A three-tooth motor rotor, 24 mm long, is stacked from thin sheets of one shape, which must hold together, press straight onto a plain 2.3 mm shaft and pass on 85 mN·m at stall. It turns at 22,000 rpm inside magnets of 18.6 mm bore, each tooth carries 0.165 mWb, and round each go 20 turns of 0.62 mm wire, wound in from outside over 0.25 mm of slot paper. The shaft would buckle at about 3 kN of pressing force, and 4.8 million sheets are needed a year.

The flux goes through some 370 cycles a second, so the iron is 0.5 mm electrical steel, 48 sheets to a stack. At 17.8 mm across it leaves 0.4 mm of air to the magnets. A tooth 4.2 mm wide sees 0.165 / (4.2 × 24) × 1,000 = 1.64 T; wider teeth would take room from the wire. The slot mouths are 2 mm, enough for the wire to pass the shoes.

A full press fit over 24 mm would risk the shaft. The bore therefore grips on three lands only, each 10° or 0.2 mm wide and 0.02 mm tight on diameter. I estimate 1.1 to 1.6 kN to press the stack on, to be tested. Between the lands the bore stands just 0.05 mm off, so flux can still cross into the shaft.

Three half-sheared pegs, 1.2 mm across and 0.25 mm high, lock each sheet to the next. A progressive die makes all of this in one pass.

The part in FreeCAD (millimetres):

```python
"""Lamination."""

import math
import FreeCAD as App
import Part
from FreeCAD import Vector

SHAFT_D = 2.3  # the standard shaft of a 380/390 motor
SLIP_D = 2.4  # the bore's diameter between its lands, clear of the shaft
POLES = 3
ROTOR_D = 17.8
LAMINATION_T = 0.5
STACK_GRIP, LAND_ARC = 0.02, 10
TOOTH_W, SHOE_ROOT, SHOE_KNEE, SHOE_TIP, SLOT_MOUTH = 4.2, 7.3, (6.7, 4.7), 8.25, 2
SLOT_ROOT_R, SLOT_CORNER_R, SHOE_R, TIP_R = 1.3, 0.8, 6, 0.25
PEG_AT, PEG_D, PEG_H = 6, 1.2, 0.25  # half-sheared pegs that lock the stack
ORIGIN, UP = Vector(0, 0, 0), Vector(0, 0, 1)


def polar(radius, angle):
    """The point at this radius and angle."""
    return Vector(radius * math.cos(math.radians(angle)), radius * math.sin(math.radians(angle)), 0)


def gripping_bore(grip):
    """A tight bore, relieved but for three narrow lands, one toward +x."""
    tight, slip = (SHAFT_D - grip) / 2, SLIP_D / 2
    edges = []
    for angle in (0, 120, 240):
        start, end = angle + LAND_ARC / 2, angle + 120 - LAND_ARC / 2
        edges += [
            Part.Arc(polar(tight, angle - LAND_ARC / 2), polar(tight, angle), polar(tight, start)).toShape(),
            Part.LineSegment(polar(tight, start), polar(slip, start)).toShape(),
            Part.Arc(polar(slip, start), polar(slip, angle + 60), polar(slip, end)).toShape(),
            Part.LineSegment(polar(slip, end), polar(tight, end)).toShape(),
        ]
    return Part.Face(Part.Wire(edges))


def slot_outline():
    """One slot about +x, as (x, y, corner radius), from mouth to mouth."""
    turn = App.Rotation(UP, 180 / POLES)
    knee, corner = (turn.multVec(Vector(x, -y, 0)) for x, y in (SHOE_KNEE, (SHOE_ROOT, TOOTH_W / 2)))
    half = [(ROTOR_D / 2 + 1, SLOT_MOUTH / 2, 0), (math.sqrt(SHOE_TIP**2 - SLOT_MOUTH**2 / 4), SLOT_MOUTH / 2, TIP_R),
            (knee.x, knee.y, SHOE_R), (corner.x, corner.y, SLOT_CORNER_R)]
    root = (TOOTH_W / 2 / math.sin(math.pi / POLES), 0, SLOT_ROOT_R)
    return [*half, root, *[(x, -y, r) for x, y, r in reversed(half)]]


def rounded_polygon(outline):
    """A face from (x, y, corner radius) points."""
    points = [Vector(x, y, 0) for x, y, r in outline]
    corners = []  # start, middle and end of each corner's arc
    for i, point in enumerate(points):
        radius = outline[i][2]
        back = (points[i - 1] - point).normalize()
        ahead = (points[(i + 1) % len(points)] - point).normalize()
        half_angle = back.getAngle(ahead) / 2
        length = radius / math.tan(half_angle)
        middle = (back + ahead).normalize() * (radius / math.sin(half_angle) - radius)
        corners.append((point + back * length, point + middle, point + ahead * length))
    edges = []
    for i, (start, middle, end) in enumerate(corners):
        edges.append(Part.LineSegment(corners[i - 1][2], start).toShape())
        if outline[i][2]:
            edges.append(Part.Arc(start, middle, end).toShape())
    return Part.Face(Part.Wire(edges))


def rotor_star(thickness):
    """The star of the armature, one tooth along +x."""
    slot = rounded_polygon(slot_outline()).extrude(UP * thickness)
    # the disc's seam is turned into a slot, so that it splits no tooth
    star = Part.makeCylinder(ROTOR_D / 2, thickness).rotated(ORIGIN, UP, 180 / POLES)
    for i in range(POLES):
        star = star.cut(slot.rotated(ORIGIN, UP, (2 * i + 1) * 180 / POLES))
    return star


lamination = rotor_star(LAMINATION_T)
lamination = lamination.cut(gripping_bore(STACK_GRIP).extrude(UP * LAMINATION_T))
for i in range(POLES):
    at = polar(PEG_AT, i * 360 / POLES)
    lamination = lamination.fuse(Part.makeCylinder(PEG_D / 2, PEG_H, at + UP * LAMINATION_T))
    lamination = lamination.cut(Part.makeCylinder(PEG_D / 2, PEG_H, at))

result = lamination
Part.show(result)
```
